- In a 96-channel pipettor, glass barrels stand upright in a block. This part keeps them all from lifting when their pistons are drawn up.
- Datum: centre of the channel grid, on the floor of a recess in the block. Z is up.
- Recess: 70 x 108 mm, corner radius 4.5 mm, 2.8 mm deep. A flat, rigid plate closes it at Z 2.8.
- Barrels: 8 x 12 at 9 mm pitch, the 12 along the long side. Their tops stand at Z 1.4. Each top is a flat ring from 3.1 to 4.2 mm in diameter.
- Pistons up to 2.75 mm in diameter pass through at assembly; 1.5 mm rods run there afterwards.
- Load: a piston can pull its barrel up with 3 N. Hold each with about twice that, though barrel lengths vary a little.
- Vapour of buffers and ethanol.
- 150 a year.

Ninety-six glass ends of slightly different height need one soft layer between them and a rigid plate. I take 2 mm silicone sheet of 30 Shore A and laser cut it, which needs no die.

Between barrel tops and plate there is 1.4 mm, so the sheet is squeezed by 0.6 mm. I estimate 6 N a barrel from that, to be measured. Sheet that is 0.2 mm off its thickness still gives 0.4 to 0.8 mm.

Rubber doesn't compress; it moves aside. Because the sheet rides on the glass, 0.8 mm stays free under it between the barrels, and it can bulge there instead of closing on the rods.

The holes are 3.2 mm: with the sheet centred and not yet squeezed, they clear the 2.75 mm pistons by 0.225 mm a side, and they leave nearly the whole flat ring of each barrel covered. The outline of 69.5 x 107.5 mm drops into the recess with 0.25 mm a side. That is more than the pistons have: a sheet pushed into a corner is 0.35 mm off and reaches 0.13 mm into their way. The squeeze narrows the holes too: it moves 3.5 mm³ aside over each flat ring, and if half of that goes inward, the hole's wall, then 1.4 mm high, comes in by about 0.12 mm. That leaves the pistons some 0.1 mm a side, even with the sheet centred. So lay it in with an even gap all round before the plate goes on, and pass a 2.75 mm piston through several holes of the first sheet fitted. If it drags, the holes must be cut larger, and the 6 N measured with those.

CAD program (build123d, mm):

```python
"""Barrel cushion, unsqueezed. Its underside lies on z = 0 here; fitted, that is Z 0.8 over the recess's floor."""

from build123d import *

CHANNEL_PITCH, ROWS, COLUMNS = 9, 8, 12  # ANSI/SLAS 4 microplate
CHANNELS = [((i - (ROWS - 1) / 2) * CHANNEL_PITCH, (j - (COLUMNS - 1) / 2) * CHANNEL_PITCH) for i in range(ROWS) for j in range(COLUMNS)]
CUSHION = (69.5, 107.5, 2)
CUSHION_R = 4.5
CUSHION_HOLE = 3.2


def cushion_outline(grow=0.0):
    with BuildSketch() as outline:
        RectangleRounded(CUSHION[0] + grow, CUSHION[1] + grow, CUSHION_R)
    return outline.sketch


with BuildPart() as cushion:
    with BuildSketch():
        add(cushion_outline())
        with Locations(CHANNELS):
            Circle(CUSHION_HOLE / 2, mode=Mode.SUBTRACT)
    extrude(amount=CUSHION[2])

result = cushion.part
```
